Pesticide mist can creep along the hollow arms of a spraying drone and reach the electronics in the hub. Each arm needs a stopper near its inner end.

- The arm is a round tube with a 28 mm bore.
- Three leads pass through side by side, 6 mm from centre to centre. The outer two are 4 mm over their insulation and the middle one is 2.4 mm.
- Their common line lies 1 mm below the tube's axis.
- The leads are threaded through before their plugs are fitted.
- The stopper is pushed in by hand and must stay there under vibration. It carries no other load.
- The leads run straight for 16 mm at that place, then start to coil.
- Six arms a craft and 200 craft make 1,200 a year.

A flat rubber disc does this job, and 1,200 a year can be stamped from strip with a cheap steel-rule die. A moulded plug with lips would need a mould and seal little better against mist without pressure. EPDM stands water and weather.

The disc is 28.6 mm across, 0.6 mm over the tube's bore. That squeeze holds it in place and also closes the rubber round the leads, so the three holes are cut at the leads' own diameters: 4, 2.4 and 4 mm. They sit 1 mm off centre to match the leads' line.

Between neighbouring holes 2.8 mm of rubber remains, enough not to tear as the leads are drawn through. At 4 mm thick the disc uses a quarter of the straight length available. No slit is needed, since the leads go in before their plugs.

The model, in CadQuery:

```python
"""Arm bung. x points down in the fitted arm, and z runs along the tube."""

import cadquery as cq

ARM_LEAD = 4
SIGNAL_LEAD = 2.4
BUNG_D = 28.6
BUNG_T = 4
BUNG_LEAD_Y = 6
POD_LEAD_Z = -1
d = BUNG_D
thickness = BUNG_T
drop = -POD_LEAD_Z
spread = BUNG_LEAD_Y

disc = (
    cq.Workplane("XY")
    .circle(d / 2)
    .pushPoints([(drop, -spread), (drop, spread)])
    .circle(ARM_LEAD / 2)
    .pushPoints([(drop, 0)])
    .circle(SIGNAL_LEAD / 2)
    .extrude(thickness)
)

result = disc
```
